- Closes the front of a water bath's drain valve, guides its stem and clamps the valve body to the case's front wall.
- Datum: the wall's outer face, on the valve's axis.
- The wall is 0.8 mm thick with a 16.4 mm hole.
- The body behind it has an M16 x 1 thread from 2 to 7 mm inward, then a 14.0 mm bore from 8.2 mm, where the joint must be sealed.
- The stem has an M8 x 1 thread. Behind that is a 9.9 mm piston with a 1.5 mm O-ring in a groove with a 7.5 mm floor, 5.2 to 7.2 mm inward when shut. The piston's shoulder is then 4 mm inward. The stem moves out 3 mm to open and must stop there.
- The knob's skirt, 24.2 mm inside, starts 4.5 mm out; its hub is 8 mm out.
- Torque 0.2 N m; water to 100 °C.
- 3,000 a year.

Every working face is round and shares one axis, so this is a turned part. I use 19 mm hexagon bar in brass C360, because the head then needs no milling. Nickel plating keeps it bright on the outside.

The head is 7 mm high, so the knob's hub clears it by 1 mm and the skirt hides its edge. The M16 x 1 thread, which ends 6.5 mm inward, pulls the body against the wall.

Behind it, a 13.8 mm nose carries an 11.5 x 1.5 mm O-ring in a groove with an 11.6 mm floor, squeezed by 20% in the body's bore. Only 0.8 mm of brass is left between that groove and the stem's bore.

Inside, 8 mm of M8 thread carries the stem. It ends at a shoulder 1 mm inward, where the piston stops after its 3 mm. The piston's bore is 10 mm, which squeezes its ring by 17%, and opens at the end to lead the ring in.

The model, in CadQuery:

```python
"""Bonnet."""

import math

import cadquery as cq

STEM_D = 8
STEM_PITCH = 1
TURNS = 3
PISTON_D = 10
PISTON_Z = -4
GROOVE_W = 2
BONNET_D = 16
BONNET_AF = 19
BONNET_H = 7
BONNET_THREAD = 6.5
BONNET_L = 12
NOSE_D = 13.8
NOSE_GROOVE_D = 11.6
NOSE_GROOVE_Z = -9
LIFT = TURNS * STEM_PITCH


def turned(*points):
    """A round body about z from its half section (radius, z)."""
    return cq.Workplane("XZ").polyline(points).close().revolve(360, (0, 0), (0, 1))


def hex_head(across, height):
    """A hexagon on z = 0 with its top corners turned off."""
    return (
        cq.Workplane("XY")
        .polygon(6, across / math.cos(math.pi / 6))
        .extrude(height)
        .intersect(turned((0, 0), (across / 2 + height * 1.732, 0), (across / 2, height), (0, height)))
    )


BONNET = [
    (NOSE_D / 2 - 0.3, -BONNET_L),
    (NOSE_D / 2, 0.3 - BONNET_L),
    (NOSE_D / 2, -BONNET_THREAD),
    (BONNET_D / 2 - 0.6, -BONNET_THREAD),
    (BONNET_D / 2, 0.6 - BONNET_THREAD),
    (BONNET_D / 2, 0),
]

stop = PISTON_Z + LIFT
groove = (
    cq.Workplane("XY", origin=(0, 0, NOSE_GROOVE_Z - GROOVE_W))
    .circle(BONNET_D / 2)
    .circle(NOSE_GROOVE_D / 2)
    .extrude(GROOVE_W)
)
bore = turned(
    (0, BONNET_H),
    (STEM_D / 2, BONNET_H),
    (STEM_D / 2, stop),
    (PISTON_D / 2, stop),
    (PISTON_D / 2, 0.8 - BONNET_L),
    (PISTON_D / 2 + 0.4, -BONNET_L),
    (0, -BONNET_L),
)

result = (
    hex_head(BONNET_AF, BONNET_H)
    .union(turned((0, -BONNET_L), *BONNET, (0, 0)))
    .cut(groove)
    .cut(bore)
)
```
